- The working end of a child's toy screwdriver; its handle is a separate piece.
- Datum: the tip; x runs toward the handle; mm.
- Screws: cross recess 10 across and 4.5 deep, slots 2.6 wide at the top and 2.3 at the bottom.
- Beside some screws a wall rises 25 above the head, 7.2 from the screw's axis. The handle is wider than that.
- Handle (two halves closed round this piece): starts at x 44 with a 7.0 bore, 1.8 long. Then comes a free space, 10.9 across, to x 48.4, and ribs at x 49.2 and 58 with square openings standing on a corner, 9.7 across corners.
- Load: 0.45 N m twist, and a child's push.
- Damp grass; no rust.
- 50,000 a year.

The tip must find the recess easily, so its four fins start 6 mm across and 1.8 thick. 4.5 mm up they are 8.3 across and 2.3 thick, which still enters the 2.6 mm slots. They swell to 11.4 mm, which passes the wall beside the screws, then run back into the shank.

PA6 is tough at thin edges and doesn't rust. The shank is 6.8 mm across, with a core hole that keeps the section even. The twist is worst at the recess's rim, where two crossed fins of 8.3 x 2.3 mm have about 67 mm⁴: 450 x 2.3 / 67 gives 15 MPa.

44 mm of blade, less 4.5 in the recess, keeps the handle well above the 25 mm wall.

In the handle, a 10 mm collar takes push and pull, and a square tang to x 60 takes the twist. The tang stands on its corner. The mould splits along the blade through two corners, so all four faces slope away from the parting. A slide draws the core hole from the handle's end.

The part in CadQuery (millimetres):

```python
"""Blade."""

import math
import cadquery as cq

DRAFT = 1.0
SLOPE = math.tan(math.radians(DRAFT))
HANDLE_X = 44
SHANK_D = 6.8
TANG_END = 60
TIP = [(0, 6, 1.8), (10.5, 11.4, 2.9), (19.5, 5.9, 3)]  # along the cross tip: span and thickness of its fins


def cross(span, width, taper=0):
    a, b = span / 2, width / 2
    c = b - taper * (a - b)
    return [(a, -c), (a, c), (b, b), (c, a), (-c, a), (-b, b), (-a, c), (-a, -c), (-b, -b), (-c, -a), (c, -a), (b, -b)]


def cross_point(rows):
    """Four fins along x through rows of position, span and thickness."""
    wires = [
        cq.Wire.makePolygon([cq.Vector(x, y, z) for y, z in cross(span, width, 3 * SLOPE)], close=True)
        for x, span, width in rows
    ]
    return cq.Workplane(obj=cq.Solid.makeLoft(wires, True))


def tang():
    """A square, on its corner, that takes the torque."""
    r = SHANK_D / 2 + 1.3
    return cq.Workplane("YZ", origin=(HANDLE_X + 4, 0, 0)).polygon(4, 2 * r).extrude(TANG_END - HANDLE_X - 4)


x, r = HANDLE_X, SHANK_D / 2
shank = (  # shank, and a collar inside the handle
    cq.Workplane("XY")
    .polyline([(0.3, 0), (x + 4.2, 0), (x + 4.2, 5), (x + 2.2, 5), (x + 2.1, r), (19, r), (0.3, 1.2)])
    .close()
    .revolve(360, (0, 0, 0), (1, 0, 0))
)
bore = cq.Solid.makeCone(4.2 / 2, 3 / 2, TANG_END - 15, cq.Vector(TANG_END, 0, 0), cq.Vector(-1, 0, 0))

result = cross_point(TIP).union(shank).union(tang()).cut(cq.Workplane(obj=bore))
```
